A rod that keeps the robot's tool level is anchored on the reach carriage by a 25 mm upright plate. You design the foot under that upright. Datum: x from the front arm's pivot, y from the robot's middle, z from the carriage's top face.

The upright's faces lie at y = −155 and −180, and its lower edge, from x = −60 to 85, is cut to suit your height. The rod pulls or pushes in the plane y = −134.5 on a pin at x = 114, z = 178: 4 kN standing, an estimated 8 kN in hard stops, mostly upward. A pivot block fills the carriage out to y = −110. The carriage plate itself ends at y = −177; you may overhang it to −200.

The tool is levelled by trimming the rod's length at its threaded ends. The upright itself isn't adjusted, but must return to its place after removal. 60 a year, indoors.

The rod's plane is offset from the upright, so I put the fastening under the rod and not under the upright. Three M12 screws at x = −70, 0 and 70 stand exactly at y = −134.5, and the pull then doesn't tip the foot sideways.

Lengthwise it does tip, about the end at x = −90: 8,000 × 204 = 1.63 kN m. The farthest screw takes about 7.7 kN of that, well under the 40 kN or so it is tightened to. Two 12 mm dowels at x = ±35 bring the foot back to its place.

The plate is 180 mm long and 22 mm thick. It runs from y = −119.5, clear of the pivot block, to −186, which leaves 6 mm beyond the upright for a weld. It is laser-cut from S355, the holes are finished by machining, and there are no bends.

The model, in FreeCAD:

```python
"""Levelling foot."""

import FreeCAD as App
import Part
from FreeCAD import Vector

CARRIAGE_ENDS = (-146, 90)
LEVEL_BASE, LEVEL_FOOT, LEVEL_BASE_SCREWS, LEVEL_BASE_DOWELS = 25, 22, (-70, 0, 70), (-35, 35)
ROD_Y = -134.5
BALL_WIDTH = 25
PIN_SPACER = 8
THREADS = {3: (0.5, 3.4, 5.5, 2.5, 6.5), 4: (0.7, 4.5, 7, 3, 8), 5: (0.8, 5.5, 8.5, 4, 10), 6: (1, 6.6, 10, 5, 11), 8: (1.25, 9, 13, 6, 14),
           10: (1.5, 11, 16, 8, 17), 12: (1.75, 13.5, 18, 10, 20), 16: (2, 17.5, 24, 14, 26)}


def box(x0, x1, y0, y1, height, r):
    block = Part.makeBox(x1 - x0, y1 - y0, height, Vector(x0, y0, 0))
    return block.makeFillet(r, [e for e in block.Edges if e.BoundBox.ZLength > height / 2])


def holes(points, d, top, depth):
    """Plain holes down from the plane."""
    return [Part.makeCylinder(d / 2, depth, Vector(x, y, top - depth)) for x, y in points]


def clearance(points, thread, top, depth):
    return holes(points, THREADS[thread][1], top, depth)


LEVEL_SCREWS, LEVEL_DOWELS = ([(x, ROD_Y) for x in spots] for spots in (LEVEL_BASE_SCREWS, LEVEL_BASE_DOWELS))
LEVEL_BASE_Y = ROD_Y - BALL_WIDTH / 2 - PIN_SPACER


def make_levelling_foot():
    foot = box(-CARRIAGE_ENDS[1], CARRIAGE_ENDS[1], LEVEL_BASE_Y - LEVEL_BASE - 6, ROD_Y + 15, LEVEL_FOOT, 4)
    foot = foot.cut(clearance(LEVEL_SCREWS, 12, LEVEL_FOOT, LEVEL_FOOT))
    return foot.cut(holes(LEVEL_DOWELS, 12, LEVEL_FOOT, LEVEL_FOOT))


result = make_levelling_foot()
Part.show(result)
```
